A sprung switch mechanism is built on this piece and then hung 20 mm under a steel box's top wall; 2,000 a year, indoors. Measure from the mechanism's spindle. The spindle and a stop post, 1 mm left and 30 mm in front, are staked with 6 mm tails. Three clinched standoffs need 7.1 mm holes: 73.5 mm left; 99 mm right; and 8.5 mm left, 41 mm behind. The main spring pushes the right one and the spindle apart with 206 N. A slide runs on two 8 mm pins, 57.5 mm left, centred 59.5 mm in front and 20.5 mm behind, travelling 27 mm each way. An 8 mm drive pin passes through at 40 mm radius, swinging 46 degrees to each side of left. Another hangs below this level at 56 mm radius and sweeps from 5 to 97 degrees forward of right. The box's rear wall is 55.5 mm behind.

Slide, cam and main spring take their positions from this plate, so its slots and the holes for the staked posts are cut in one laser setting from flat 3 mm S235; the standoff holes are drilled to size for clinching. At 206 N in its own plane the plate is barely stressed. The thickness gives the staked and clinched posts their grip.

The two straight slots are 8.4 mm wide and 63.4 mm long, 0.5 mm longer than the travel at each end, so the slide never stops on them. The rear slot ends 52.2 mm behind the spindle, 3.3 mm short of the rear wall. A plate that ran right up to that wall would keep all 3.3 mm as metal but have no gap, and a folded, painted box can vary by a few tenths of a millimetre, so the plate could foul the wall before its posts met their holes. The rear edge therefore stops 1 mm short of the wall, 54.5 mm behind the spindle, which leaves 2.3 mm of metal behind the slot.

The drive pin's curved slot is 10 mm wide, which leaves 1 mm on each side: the pin must pass without rubbing. The front right of the outline is cut away along the second pin's path and clears it by about 2 mm where it comes closest. Corners have a 4 mm radius, and the plate is zinc plated.

The model, in OpenSCAD:

```openscad
// Frame plate. Its straight slots guide the slide; the drive pin passes its curved slot without touching.
// The origin lies 114.5 mm left and 99 mm in front of the spindle; x runs to the right, y to the rear.

$fn = 96;

T = 1.5;
PLATE = 3;
STANDOFF = 7.1;
BACK = 156;
REAR = BACK - T;     // inner face of the box's rear wall
REAR_GAP = 1;        // the folded, painted box varies by a few tenths
HUB_Y = 50;
THROW = 40;
CRANK_R = 42;
STROKE = 2 * CRANK_R * sin(THROW);
AXIS = [114.5, 99];  // spindle
POSTS = [[41, 99], [213.5, 99], [106, 140], [113.5, 69]];  // three standoffs, then the stop post
STOP_POST = POSTS[3];
PIN = 8;
TAIL_HOLE = 6.2;
PLAY = 0.4;
CAM_SWING = 46;
DRIVE_R = 40;
GUIDE_X = 57;
GUIDES = [-10.5, 69.5];

// A polygon with its corners rounded.
module outline(points, r = 0) {
    offset(r = -r) offset(delta = r)      // inner corners
        offset(r = r) offset(delta = -r)  // outer corners
            polygon(points);
}

// A straight slot along y; length is between the centres of its ends.
module slot(length, width) {
    hull()
        for (y = [-length / 2, length / 2])
            translate([0, y]) circle(d = width);
}

function arc(r, from, to, steps = 46) =
    [for (i = [0:steps]) let (a = from + (to - from) * i / steps) r * [cos(a), sin(a)]];

// The curved slot that a pin needs over the cam's swing.
module track(r, middle, width, swing = CAM_SWING) {
    polygon(concat(
        arc(r + width / 2, middle - swing, middle + swing),
        arc(r - width / 2, middle + swing, middle - swing)
    ));
    for (a = [middle - swing, middle + swing])
        rotate(a) translate([r, 0]) circle(d = width);
}

linear_extrude(height = PLATE)
    difference() {
        outline([[46, 4], [68, 4], [68, 61], [125, 61], [158, 100], [196, 100], [207, 90], [223, 90], [223, 112],
                 [115, REAR - REAR_GAP], [46, REAR - REAR_GAP], [32, 107], [32, 91], [46, 60]], 4);
        for (y = GUIDES)
            translate([GUIDE_X, HUB_Y + y]) slot(STROKE + 1, PIN + PLAY);
        translate(AXIS) track(DRIVE_R, 180, PIN + 2);
        for (i = [0:2])
            translate(POSTS[i]) circle(d = STANDOFF);
        for (place = [AXIS, STOP_POST])
            translate(place) circle(d = TAIL_HOLE);
    }
```
